This is the outermost piece of a robot's welding torch. It leads the shielding gas round the contact tip and takes the heat and spatter of a 350 A arc. One goes on each of 800 torches a year; spares come on top.

Distances run back from the wire tip. The contact tip is Ø8 and ends at 16. The nozzle screws onto a seat with an M18×1 male thread from 66 to 82, and stops against its Ø22 shoulder at 84. A ceramic gas ring has to be held in place: its body is Ø14 from 50 to 61, its flange Ø16.8 from 61 to 64, and an insulator stands behind that flange. The torch must get into corners, so keep the front slim, under 20 mm. Operators take it off by hand to clean it.

Copper carries the arc's heat back to the seat faster than anything else at the price, so I turn the nozzle from copper bar and tap it. The outside is nickel plated.

The front ends at 15, 1 mm ahead of the contact tip, so the tip is shielded but the arc stays in view. Its bore is 14 mm, which leaves 3 mm of gas passage round the tip. The front is Ø17, with a 1.5 mm wall, and the outside widens in a cone to Ø22 at 42. That keeps the end slim for corners and puts thicker copper behind it, 3.2 mm, to soak up heat.

At the rear, M18×1 leaves a 2 mm wall. In front of the thread a step from 17 to 15.6 mm, at 60.9, catches the flange of the gas ring. Screwing on the nozzle holds the ring, and taking it off frees the ring for cleaning.

CAD program (OpenSCAD, mm):

```openscad
/* Gas nozzle. */

$fn = 96;
eps = 0.01;

bottom = 15;
shoulder = 42;  // the outer taper ends here
mouth = 84;
chamfer = 0.4;

// the nozzle screws onto a brass seat on the jacket
thread_d = 18;
thread_depth = 20;

// The 45 degree break is measured along both edges, one of which is the taper.
taper = [(22 - 17) / 2, shoulder - bottom];
taper_start = [17 / 2, bottom] + chamfer * taper / norm(taper);

// Corners [radius, level]
GAS_NOZZLE = [
    [17 / 2 - chamfer, bottom],
    taper_start,
    [22 / 2, shoulder],
    [22 / 2, mouth - chamfer],
    [22 / 2 - chamfer, mouth],
    [17 / 2, mouth],
    [17 / 2, 60.9],
    [15.6 / 2, 60.9],
    [15.6 / 2, shoulder],
    [14 / 2, 28],
    [14 / 2, bottom]
];

difference() {
    rotate_extrude() polygon(GAS_NOZZLE);

    translate([0, 0, mouth - thread_depth])
        cylinder(d = thread_d, h = thread_depth + eps);
}
```
